Two hydraulic cylinders turn a rock breaker's post by pulling and pushing on a pair of brackets, one above and one below the 70 mm wide rod eyes. With the swing axis as datum, the 60 mm rod pins are 215.5 mm forward and 194 mm to either side, and the post's flat rear plate, 420 mm wide between its sides, is 370 mm forward. Each pin loads each bracket with 119 kN when the cylinders drive, and with up to 143 kN when the boom is pushed sideways until the shock valves open at 30 MPa, reversing and turning in direction through the swing; the pins must be kept from turning or creeping out by a small plate with two M12 bolts, 70 mm apart on a line 52 mm from the pin's centre. Sixty a year are needed.

One plate carries both pins, so their spacing is cut in a single setting and does not depend on the welder. It is 30 mm S355, flame cut, with a 400 mm root that leaves 10 mm at each side of the post's rear plate for the weld. A flame-cut hole is too rough and tapered for these pins, which have 0.25 mm of play, so the pin holes are cut to about 54 mm and bored to 60 mm before welding. A close-fitting bar through upper and lower plate at each pin keeps the holes in line while the plates are welded.

Each pin bears on 60 × 30 mm: 143,000 / 1,800 = 79 MPa. The ends are rounded to a 65 mm radius, which leaves 35 mm round the hole. Tearing out there gives 143,000 / (2 × 35 × 30) = 68 MPa, whichever way the cylinder points.

The M12 holes for the keeper lie on the post's side of each pin, turned 10° inward, which leaves about 13 mm of plate outside the outer one. They are 21 mm deep and do not break through. Upper and lower plate have the same holes, so there is only one piece to cut and store.

The part in CadQuery (millimetres):

```python
"""Swing ear."""

import math
import cadquery as cq

SIDES = (-1, 1)
SMALL = 60
KEEPER_BOLTS = (22, 35)
EAR_RADIUS = 290
EAR_ANGLE = 42
EAR_R = 65
EAR_T = 30
POST_BACK = 370
POST_IN = 210
COARSE = {5: 0.8, 8: 1.25, 10: 1.5, 12: 1.75, 16: 2, 20: 2.5, 24: 3, 30: 3.5, 36: 4, 48: 5}
POINT = math.tan(math.radians(31))  # rise of a drill's cone


def polar(r, degrees):
    return r * math.cos(math.radians(degrees)), r * math.sin(math.radians(degrees))


def tapped(d, tap, depth):
    r, core = d / 2, (d - COARSE[d]) / 2
    return (
        cq.Workplane("XZ")
        .polyline([(0, 0), (r, 0), (r, -tap), (core, -tap), (core, -depth), (0, -depth - core * POINT)])
        .close()
        .revolve(360, (0, 0, 0), (0, 1, 0))
    )


def keeper_holes(pin, centre, angle=0):
    along, across = pin / 2 + KEEPER_BOLTS[0], KEEPER_BOLTS[1]
    r, spread = math.hypot(along, across), math.degrees(math.atan2(across, along))
    spots = [polar(r, s * spread + angle) for s in SIDES]
    return [(centre[0] + dx, centre[1] + dy) for dx, dy in spots]


EAR_PIN = polar(EAR_RADIUS, EAR_ANGLE)
EAR_HOLES = [h for s in SIDES for h in keeper_holes(SMALL, (EAR_PIN[0], s * EAR_PIN[1]), -s * 10)]


def make_swing_ear():
    x, y = EAR_PIN
    corner = POST_IN - 10

    # where the line from the post's corner touches the eye
    dx, dy = POST_BACK - x, corner - y
    touch = math.degrees(math.atan2(dy, dx) + math.acos(EAR_R / math.hypot(dx, dy)))
    tx, ty = polar(EAR_R, touch)
    tx, ty = x + tx, y + ty

    ear = (
        cq.Workplane("XY")
        .moveTo(POST_BACK, -corner)
        .lineTo(POST_BACK, corner)
        .lineTo(tx, ty)
        .tangentArcPoint((x - EAR_R, y), relative=False)
        .lineTo(x - EAR_R, -y)
        .tangentArcPoint((tx, -ty), relative=False)
        .close()
        .extrude(EAR_T)
    )
    pins = cq.Workplane("XY").pushPoints([(x, s * y) for s in SIDES]).circle(SMALL / 2).extrude(EAR_T)
    ear = ear.cut(pins)

    drill = tapped(12, 18, 21)
    for hx, hy in EAR_HOLES:
        ear = ear.cut(drill.translate((hx, hy, EAR_T)))
    return ear


result = make_swing_ear()
```
